- The free-running end roller of a small belt conveyor; it turns the belt back underneath the bed.
- Belt: 18 mm wide, with its teeth on the inside, running on this roller at about 0.18 m/s. A channel under the bed guides its edges.
- The bed's top is 10 mm above the roller's axis, and the belt's teeth should leave it slightly downward.
- Side plates: inner faces 16 mm either side of the middle.
- It turns on two ball bearings, 5 x 13 x 4, whose inner faces are 10.7 mm from the middle. Between them the fixed axle is 7 mm thick.
- Load: 40 N from both runs of the belt, up to 280 N if the return run jams, and now and then a hand's 100 N.
- Yearly number: 200. The room is dry.

The bed's height sets the diameter: at 19 mm the belt's teeth run 9.5 mm from the axis, 0.5 mm under the bed's top. The roller needs no teeth, since it only follows the belt. It is turned from 303 stainless, a bare surface that needs no coating to wear through.

At 31.4 mm long it leaves 0.3 mm to each side plate. The middle 16.5 mm is cylindrical and the ends taper to 18.4 mm. An 18 mm belt overhangs the cylinder by only 0.75 mm a side, so the taper steers it very little and the bed's channel does the guiding.

Each end has a 12.99 mm seat, 5 mm deep, into which a bearing is pressed against a shoulder. The bearings then sit 1 mm inside the ends. The bore between them is 11.5 mm, which gives the outer rings a 0.75 mm shoulder and clears the axle by 2.25 mm all round.

CAD program (CadQuery, mm):

```python
"""Idler roller."""

import cadquery as cq

EDGE = 0.3  # broken edges and lead-ins
IDLER_BEARING = (5, 13, 4)  # 695
BORE_TIGHT = 0.01
IDLER_SEAT_D = IDLER_BEARING[1] - BORE_TIGHT
ROLLER_D, ROLLER_END_D, ROLLER_L, ROLLER_LAND = 19, 18.4, 31.4, 16.5  # crowned
ROLLER_BORE, ROLLER_SEAT = 11.5, 5
SEAT_SPAN = ROLLER_L - 2 * ROLLER_SEAT  # between the roller's two shoulders

ROLLER_OUTSIDE = [
    (ROLLER_END_D - 2 * EDGE, -ROLLER_L / 2),
    (ROLLER_END_D, EDGE - ROLLER_L / 2),
    (ROLLER_D, -ROLLER_LAND / 2),
    (ROLLER_D, ROLLER_LAND / 2),
    (ROLLER_END_D, ROLLER_L / 2 - EDGE),
    (ROLLER_END_D - 2 * EDGE, ROLLER_L / 2),
]
ROLLER_MOUTH = [
    (ROLLER_BORE, SEAT_SPAN / 2),
    (IDLER_SEAT_D, SEAT_SPAN / 2),
    (IDLER_SEAT_D, ROLLER_L / 2 - EDGE),
    (IDLER_SEAT_D + 2 * EDGE, ROLLER_L / 2),
]


def both_ends(half):
    return [*((d, -z) for d, z in reversed(half)), *half]


inside = both_ends(ROLLER_MOUTH)

result = (
    cq.Workplane("XZ")
    .polyline([(d / 2, z) for d, z in [*ROLLER_OUTSIDE, *reversed(inside)]])
    .close()
    .revolve(360, (0, 0, 0), (0, 1, 0))
)
```
